This part carries a palletizing robot's turning upper body on its stand. Datum: the stand's seats are z = 0, the turning axis is the origin, and cables leave toward −x.

- Stand: four seats, 160 mm across and sunk 5 mm in their pads, at (±280, ±280). M24 threads on a 400 mm radius at 37.5° and 52.5°, repeated every 90°. Guide pins of 20 mm at (280, 280) and (−280, −280).
- Gearbox: its fixed end, 310 mm across, has its face at z = 190, with twelve M16 threads on a 260 mm circle, open downward. Its turning case is 436 mm across down to z = 255, then 358 mm down to z = 200. The turning body above it is 480 mm across and starts at z = 290. Its oil must drain.
- An 86 mm cable tube stands on the axis from z = 160.
- A 50 mm pin circles at 300 mm radius, down to z = 230, with a 42 mm tip down to z = 215. Stop it on the −x side, 26 kN, after at least 170° either way.
- Socket panel at x = −610, opening 200 × 110 mm, centred at z = 113.5. Six M6 screws hold it, at y = 0 and ±112, z = 47 and 180.
- Junction box at y = 135, on two M6 screws at x = −447, z = 158 and x = −579, z = 58. An M8 earth screw goes up into the floor under the gearbox at (−80, 40). A 6 mm gauge hole for the axis' zero opens upward at (−362, 0), z = 298.

Tilting load 15.7 kN·m. We need 1,200 a year.

The part has to join four seats, a gearbox face, a stop and a cable exit, and stay stiff. At 1,200 a year I sand-cast it in ductile iron as a hollow dome with a box-shaped tail, with walls of about 18 mm in the dome and 12 mm in the tail.

Tilted over a diagonal, one foot takes 15.7 / 0.79 = 20 kN. The feet stand 22 mm below the sole, so only four small faces are milled underneath. The bolt holes are 30 mm, since the guide pins do the locating.

Under the gearbox the floor is 30 mm thick, and the recess that centres it is 5 mm deep and ground. The twelve screws go in from the hollow below.

The stop is a 60 × 40 mm lug on top of the tail. With the pin pushing about 33 mm above its root, it sees 26,000 × 33 / 16,000 = 54 N/mm². It allows about 171° each way.

Oil collects in a shallow sump and runs through a bored rib to a plug in the right side.

CAD program (FreeCAD, mm):

```python
"""Base."""

import math
import FreeCAD as App
import Part
from FreeCAD import Vector

X, Y, Z, ORIGIN = Vector(1, 0, 0), Vector(0, 1, 0), Vector(0, 0, 1), Vector(0, 0, 0)
DRAFT = 1.5
METRIC = {3: (0.5, 3.4, 5.5, 2.5), 4: (0.7, 4.5, 7, 3), 5: (0.8, 5.5, 8.5, 4), 6: (1, 6.6, 10, 5), 8: (1.25, 9, 13, 6), 10: (1.5, 11, 16, 8),
          12: (1.75, 13.5, 18, 10), 16: (2, 17.5, 24, 14), 20: (2.5, 22, 30, 17), 24: (3, 30, 36, 19)}
FINE_PITCH = 1.5
TOOLING_HOLE = 9  # for the screws that hold a casting on the mill


def spot(axis, level, u, v):
    """The point (u, v) of the plane across an axis: (y, z) across X, (x, z) across Y, (x, y) across Z."""
    return Vector(level, u, v) if abs(axis.x) > 0.9 else Vector(u, level, v) if abs(axis.y) > 0.9 else Vector(u, v, level)


def polar(radius, angle, centre=(0, 0)):
    return centre[0] + radius * math.cos(math.radians(angle)), centre[1] + radius * math.sin(math.radians(angle))


def circle_of(count, pcd, start=0):
    return [polar(pcd / 2, start + 360 * k / count) for k in range(count)]


def four(u, v, radius=None, centre=(0, 0)):
    """The corners of a rectangle, with their radius if it has one."""
    return [(centre[0] + a * u, centre[1] + b * v) + ((radius,) if radius else ()) for a, b in ((1, 1), (-1, 1), (-1, -1), (1, -1))]


def on(axis, level, points):
    return [spot(axis, level, *p[:2]) for p in points]


def arcs(corners, inset=0):
    """The corners (u, v, radius) of an outline, moved in by inset: the start, middle and end of each one's arc."""
    points = [Vector(c[0], c[1], 0) for c in corners]
    sense = math.copysign(1, sum(a.cross(b).z for a, b in zip(points, points[1:] + points[:1])))
    found = []
    for k, (p, corner) in enumerate(zip(points, corners)):
        a, b = (p - points[k - 1]).normalize(), (points[(k + 1) % len(points)] - p).normalize()
        turn = math.atan2(a.cross(b).z, a.dot(b))
        side = math.copysign(1, turn)
        p = p + Z.cross(a + b) * (sense * inset / (1 + a.dot(b)))
        r = max(corner[2] - inset * side * sense, 1) if len(corner) > 2 else 0
        reach = r * math.tan(abs(turn) / 2)
        centre = p - a * reach + Z.cross(a) * (r * side)
        found.append((p - a * reach, centre + (p - centre).normalize() * r if r else p, p + b * reach))
    return found


def outline(corners, axis=Z, level=0, inset=0):
    """The wire of an outline with rounded corners, across an axis."""
    bends = [[spot(axis, level, p.x, p.y) for p in arc] for arc in arcs(corners, inset)]
    edges = []
    for before, (start, middle, end) in zip(bends[-1:] + bends, bends):
        if (start - before[2]).Length > 1e-6:
            edges.append(Part.LineSegment(before[2], start).toShape())
        if (end - start).Length > 1e-6:
            edges.append(Part.Arc(start, middle, end).toShape())
    return Part.Wire(edges)


def taper(depth, draft=DRAFT):
    return abs(depth) * math.tan(math.radians(draft))


def pad(corners, axis, start, end, edge=0, inset=0, draft=DRAFT):
    """An outline drawn from start to end with draft, its far edge rounded."""
    body = Part.makeLoft([outline(corners, axis, start, inset), outline(corners, axis, end, inset + taper(end - start, draft))], True, True)
    if edge:
        body = body.makeFillet(edge, [e for e in body.Edges if abs(e.CenterOfMass.dot(axis) - end) < 1e-3])
    return body


def prism(corners, axis, start, end):
    return Part.Face(outline(corners, axis, start)).extrude(axis * (end - start))


def turned(profile, at=ORIGIN, way=Z):
    """A profile (radius, height, corner radius) revolved about a way."""
    body = Part.Face(outline(profile, Y)).revolve(ORIGIN, Z, 360)
    body.Placement = App.Placement(at, App.Rotation(Z, way))
    return body


def boss(d, start, end, at=ORIGIN, draft=DRAFT):
    """A round boss that narrows from start down to end."""
    return Part.makeCone(d / 2, d / 2 - taper(end - start, draft), start - end, at + Z * start, -Z)


def holes(points, way, d, depth, kind="drill", fine=0):
    """Holes from their mouths along a way. kind: drill, ream, or tap (d is then the thread, depth its length)."""
    if kind == "tap":
        pitch = fine or METRIC[d][0]
        drill, deep = round(d - pitch + 0.01, 1), math.ceil(depth + 2 * pitch)
        thread = [(d / 2, 0), (d / 2, depth), (drill / 2, depth)]
    elif kind == "ream":
        drill, deep = round(d - (0.2 if d <= 13 else 0.5), 1), depth
        thread = [(d / 2, 0), (d / 2, depth)]
    else:
        drill, deep = d, depth
        thread = [(d / 2, 0)]
    profile = [(0, 0), *thread, (drill / 2, deep), (0, deep + 0.3 * drill)]
    return [turned(profile, p, way) for p in points]


def seat(floor, d, height, lead):
    """A bore that is milled in a casting: from its floor up, with a lead at its mouth."""
    r = d / 2
    return turned([(0, 0), (r, 0), (r, height - lead), (r + lead, height), (0, height)], floor)


REDUCER_OUT, REDUCER_CARRIER = 100, 310
CARRIER_SCREWS = (16, 55, 12, 260, 30)  # thread, length, count, circle, grip

PAD_AT = 280
GUIDE_PIN, GUIDE_PINS = (20, 40), four(PAD_AT, PAD_AT)[::2]  # they locate two opposite feet on their pads
SOLE, SOLE_BOTTOM, SOLE_TOP, FOOT_D = [(*c, 30) for c in ((377, -290), (377, 290), (307, 360), (-307, 360), (-377, 290), (-377, -290), (-307, -360), (307, -360))], 22, 57, 150
BASE_BOLTS = [polar(400, 90 * k + a) for k in range(4) for a in (37.5, 52.5)]
BASE_DOME = [(0, 40), (352, 40), (326, 135, 22), (286, 150, 10), (282, 200, 10), (252, 206, 6), (236, 255), (233, 257), (232, 286, 3), (223, 286, 3), (220, 190, 6), (172, 190), (168, 195), (0, 195)]
BASE_ROOM = [(0, -1), (296, -1), (296, 10), (336, 21), (311, 122, 14), (270, 136, 14), (266, 176, 12), (175, 176, 8), (160, 160), (0, 160)]
BASE_CHEEK, BASE_CHEEK_TOP = (four(218, 357, 12), 50), (four(150, 340, 30), 140)
BASE_CHEEK_ROOM = [(four(185, 342, 20), 21), (four(132, 326, 24), 124)]
BASE_GATE = four(36, 14, 4, (0, SOLE_BOTTOM + 14))  # flat for the casting's gate
STOP_LUGS, STOP_LUG, STOP_LUG_TOP = [*range(-150, -119, 15), *range(-60, 151, 15)], four(26, 19, 6, (288, 0)), 196
TAIL, TAIL_END, TAIL_WALL = four(135, 91.5, 14, (0, 113.5)), -610, 12
TAIL_ROOM, TAIL_WINDOW = four(123, 79, 10, (0, 113.5)), four(100, 55, 15, (0, 113.5))
FIXED_STOP, FIXED_STOP_TOP = four(30, 20, 6, (-305, 0)), 250
SYNC_POST_X, SYNC_POST_TOP = -362, 298
SYNC_POST = four(14, 22, 4, (SYNC_POST_X, 0))
TUBE_1_SEAT = 86
EARTH_SCREW = Vector(-80, 40, 160)
TAIL_SCREWS = on(X, TAIL_END, [(y, z) for y in (-112, 0, 112) for z in (47, 180)])
JUNCTION_AT = Vector(-513, 135, 108)
JUNCTION_SCREWS = [JUNCTION_AT + Vector(66, 0, 50), JUNCTION_AT + Vector(-66, 0, -50)]
SOLE_NOTCH = [(-7, SOLE_BOTTOM - 1), (7, SOLE_BOTTOM - 1), (3, SOLE_BOTTOM + 12, 2), (-3, SOLE_BOTTOM + 12, 2)]
DRAIN_MOUTH, SUMP, SUMP_FLOOR, DRAIN_D = Vector(0, -286, 170), Vector(0, -85, 175), 184, 15
DRAIN_BAY, DRAIN_BAY_Z, BASE_WALL = four(80, 60, 24, (0, -348)), (156, 88), 15
DRAIN_WAY = (SUMP - DRAIN_MOUTH).normalize()
DRAIN_RIB, DRAIN_RIB_WIDTH = [(7, 148), (45, 148, 20), (115, 160), (137, 160), (137, 182), (7, 182)], 40  # from the drain's mouth inwards
SKIRT_BOTTOM = 290


def base_skin():
    cheeks = Part.makeLoft([outline(corners, Z, z) for corners, z in (BASE_CHEEK, BASE_CHEEK_TOP)], True, True)
    feet = [boss(FOOT_D, SOLE_BOTTOM, 0, Vector(*p, 0), draft=10) for p in four(PAD_AT, PAD_AT)]
    lug = pad(STOP_LUG, Z, 125, STOP_LUG_TOP, draft=2)

    base = pad(SOLE, Z, SOLE_BOTTOM, SOLE_TOP, 5)
    base = base.multiFuse([turned(BASE_DOME), prism(BASE_GATE, X, 360, SOLE[0][0] + 1)])
    base = base.fuse(cheeks)
    base = base.multiFuse(feet)
    base = base.multiFuse([lug.rotated(ORIGIN, Z, angle) for angle in STOP_LUGS])
    base = base.fuse(prism(TAIL, X, -250, TAIL_END))
    base = base.multiFuse([pad(FIXED_STOP, Z, 195, FIXED_STOP_TOP, 3), pad(SYNC_POST, Z, 195, SYNC_POST_TOP)])

    base = base.cut(pad(DRAIN_BAY, Z, *DRAIN_BAY_Z, 6, draft=8))
    return base.cut([boss(196, 196, SUMP_FLOOR, draft=15), *(prism(SOLE_NOTCH, Y, side * 351, side * 362) for side in (1, -1))])


def base_room():
    room = turned(BASE_ROOM)
    room = room.fuse(Part.makeLoft([outline(corners, Z, z) for corners, z in BASE_CHEEK_ROOM], True, True))
    room = room.fuse(prism(TAIL_ROOM, X, -300, TAIL_END + TAIL_WALL))
    room = room.fuse(prism(TAIL_WINDOW, X, -230, TAIL_END - 1))

    room = room.cut(pad(DRAIN_BAY, Z, DRAIN_BAY_Z[0], DRAIN_BAY_Z[1] - BASE_WALL, 6 + BASE_WALL, -BASE_WALL, 8))
    rib = [(DRAIN_MOUTH.y + c[0], *c[1:]) for c in DRAIN_RIB]
    return room.cut(prism(rib, X, -DRAIN_RIB_WIDTH / 2, DRAIN_RIB_WIDTH / 2))


BASE_SEATS = [seat(Z * (SKIRT_BOTTOM - REDUCER_OUT), REDUCER_CARRIER, 5, 1), seat(Z * 159, TUBE_1_SEAT, 25, 1)]
BASE_BOLT_HOLES = [Part.makeCylinder(METRIC[24][1] / 2, SOLE_TOP + 1, Vector(*p, 0)) for p in BASE_BOLTS]
BASE_TOOLING = holes(on(Z, SOLE_TOP, four(355, 165)), -Z, TOOLING_HOLE, 38)

m, length, count, pcd, grip = CARRIER_SCREWS
BASE_HOLES = [
    *holes(on(Z, SKIRT_BOTTOM - REDUCER_OUT - grip, circle_of(count, pcd, 180 / count)), Z, METRIC[m][1], grip),
    *holes(TAIL_SCREWS, X, 6, TAIL_WALL + 2, "tap"),
    *holes(JUNCTION_SCREWS, -Y, 6, TAIL_WALL + 2, "tap"),
    *holes([DRAIN_MOUTH], DRAIN_WAY, 24, 26, "tap", FINE_PITCH),
    *holes([DRAIN_MOUTH + DRAIN_WAY * 29], DRAIN_WAY, DRAIN_D, 175),
    *holes([Vector(SUMP.x, SUMP.y, SUMP_FLOOR)], -Z, DRAIN_D - 1, 8),
    *holes([EARTH_SCREW], Z, 8, 13, "tap"),
    *holes(on(Z, 0, GUIDE_PINS), Z, GUIDE_PIN[0], GUIDE_PIN[1] / 2 + 2, "ream"),
    # Each joint has one on either link: a pin in one meets a dial gauge in the other, which gives the axis its zero.
    *holes([Vector(SYNC_POST_X, 0, SYNC_POST_TOP)], -Z, 6, 10, "ream"),
]

result = base_skin().cut(base_room())
result = result.cut(BASE_SEATS + BASE_BOLT_HOLES)
result = result.cut(BASE_TOOLING + BASE_HOLES).removeSplitter()
Part.show(result)
```
